Where a robot's cable harness leaves the column, a bought clamp for eleven leads has to stand higher than the casting reaches. Please design what holds it.

The casting offers a flat upright wall with two M6 threads, 60 mm apart on a level line. Take the point midway between them as zero. The wall goes on upward for only about 40 mm. The clamp's underside belongs 205 mm above zero. It is 104 mm long, parallel to the wall, and 24 deep, with its middle 50 mm out from the wall. It has an M6 thread from below at each end, 86 mm apart. The leads pass 18 mm above its underside, square to the wall.

Allow 100 N of drag from the leads as the arm moves. The hall is hosed down. 1,000 a year.

One folded angle does it: a leg up the wall and a shelf on top. At this number a laser and a press brake need no tool of their own, and S235 with a powder coat stands the water.

The shelf is 66 deep, enough to carry the whole clamp, and 104 wide to match it. The clamp's screws come up through two 6.6 holes, 50 out from the wall. The leg is 230 long and runs 25 past its two screws, so that it can brace itself on the wall below them when the leads pull outward.

The worst place is the leg at the line of those screws. There 100 N acts on a lever of 205 + 18 = 223 mm. Across 104 mm less two holes, 5 mm plate sees 22,300 / 378 = 59 MPa. The bend has an inside radius of 5, equal to the plate, and the corners are rounded by 5.

The model, in OpenSCAD:

```openscad
// Harness bracket, drawn upside down: its origin is on the wall, level with the clamp's underside and 205 above the brief's zero. x points out from the wall, and z down.

$fn = 96;
eps = 0.01;

thick = 5;
radius = 5;
foot = 66;
leg = 230;
width = 104;
corner = 5;
hole = 6.6;
foot_holes = [[50, -43], [50, 43]];
leg_holes = [[-30, 205], [30, 205]];

outer = radius + thick;

// A plate's outline along x, with points for its holes.
module plate(x0, x1, holes) {
    difference() {
        translate([x0 + corner, -width / 2 + corner])
            offset(r = corner)
                square([x1 - x0 - 2 * corner, width - 2 * corner]);
        for (p = holes)
            translate(p) circle(d = hole);
    }
}

function arc(r, a0, a1, n = $fn / 4) =
    [for (i = [0:n]) let (a = a0 + (a1 - a0) * i / n)
        [outer + r * cos(a), outer + r * sin(a)]];

// The bent sheet from the side: x out from the wall, y along the leg.
module bend() {
    polygon(concat(
        [[0, leg + eps]],
        arc(outer, 180, 270),
        [[foot + eps, 0], [foot + eps, thick]],
        arc(radius, 270, 180),
        [[thick, leg + eps]]
    ));
}

intersection() {
    rotate([90, 0, 0])
        linear_extrude(width + 2 * eps, center = true)
            bend();

    // foot
    translate([0, 0, -1])
        linear_extrude(leg + 2)
            plate(-outer, foot, foot_holes);

    // leg
    translate([foot + 1, 0, 0])
        rotate([0, -90, 0])
            linear_extrude(foot + 2)
                plate(-outer, leg, [for (p = leg_holes) [p[1], p[0]]]);
}
```
